A fork frame slides sideways by 50 mm each way at 50 mm/s on replaceable bearing strips, 400 a year. They lie on steel bars 440 mm long and at least 60 mm wide, each with two M6 threads 280 mm apart, in gaps of 8 and 8.5 mm; the worse loaded one is pressed with 38 kN. Grease comes 66 mm from the middle: in one place through the bar behind the strip, in the other from a nipple that moves with the sliding frame. Dust and shock loads are normal.

Slow sliding under shock and dust suits phosphor bronze with grease. The strip is 420 x 50 x 8 mm, so 38 kN press it with about 1.9 MPa, which is low for bronze and leaves it a long life.

The groove in its face is 244 mm long. The moving nipple wanders from 16 to 116 mm off the middle, and the groove reaches 122 mm, so grease always finds it. A 3 mm hole at 66 mm feeds the same groove from behind. One pattern thus serves both places.

Countersunk screws hold it at ±140 mm, outside the groove. Their heads sit about 0.5 mm under the face, and the strip must be changed before it wears that far.

Drawn flat bar already has the thickness and finish. It is sawn to length, the groove is milled 1.5 mm deep, and the holes are drilled in a jig.

The part in build123d (millimetres):

```python
"""Slide pad."""

from build123d import *

SIDES = (1, -1)  # a screw on each side of the middle
CLEAR = {3: 3.4, 4: 4.5, 5: 5.5, 6: 6.6, 8: 9, 10: 11, 12: 13.5, 16: 17.5, 20: 22}
BAR_X = 220
SLIDE_T = 8
PAD_SINK = 14.4
GREASE_X, GREASE_GROOVE = 66, (244, 4, 1.5)  # length, width, depth


def outline(corners):
    """A closed sketch through (u, v) or (u, v, corner radius)."""
    turn = sum(a[0] * b[1] - a[1] * b[0] for a, b in zip(corners, [*corners[1:], corners[0]]))
    with BuildSketch() as sketch:
        Polygon(*[c[:2] for c in (corners if turn > 0 else corners[::-1])], align=None)
        for u, v, *radius in corners:
            if radius:
                fillet(sketch.vertices().sort_by_distance((u, v, 0))[0], radius[0])
    return sketch.sketch


def oblong(u0, u1, v0, v1, radius=0):
    return [(u, v, radius) if radius else (u, v) for u, v in ((u0, v0), (u1, v0), (u1, v1), (u0, v1))]


def plate(normal, start, thickness, corners, mode=Mode.ADD):
    """Extrudes an outline in (y, z), (x, z) or (x, y) along the axis named, from start."""
    plane = {"x": Plane.YZ.offset(start), "y": Plane.XZ.offset(-start - thickness), "z": Plane.XY.offset(start)}[normal]
    extrude(plane * (outline(corners) if isinstance(corners, list) else corners), thickness, dir=plane.z_dir, mode=mode)


def block(x0, x1, y0, y1, z0, z1, radius=0, mode=Mode.ADD):
    plate("z", z0, z1 - z0, oblong(x0, x1, y0, y1, radius), mode)


def boss(places, d, height, start=0, mode=Mode.ADD):
    """Round bosses that rise along each place's z."""
    with Locations(*[at * Pos(0, 0, start) for at in places]):
        Cylinder(d / 2, height, align=(Align.CENTER, Align.CENTER, Align.MIN), mode=mode)


def holes(places, d, depth, start=0):
    """Holes that sink from start under each place, against its z."""
    boss(places, d, depth, -start - depth, Mode.SUBTRACT)


SLIDE_FEET = [Pos(s * 140, 0, SLIDE_T) for s in SIDES]


def bronze_pad(width):
    with BuildPart() as pad:
        block(-BAR_X + 10, BAR_X - 10, -width / 2, width / 2, 0, SLIDE_T)
        with Locations(*SLIDE_FEET):
            CounterSinkHole(CLEAR[6] / 2, PAD_SINK / 2, counter_sink_angle=90)
        with BuildSketch(Plane.XY.offset(SLIDE_T)):
            SlotOverall(*GREASE_GROOVE[:2])
        extrude(amount=-GREASE_GROOVE[2], mode=Mode.SUBTRACT)
    return pad.part


with BuildPart() as pad:
    add(bronze_pad(50))
    holes([Pos(GREASE_X, 0, SLIDE_T)], 3, SLIDE_T)  # grease from the bar behind the strip

result = pad.part
```
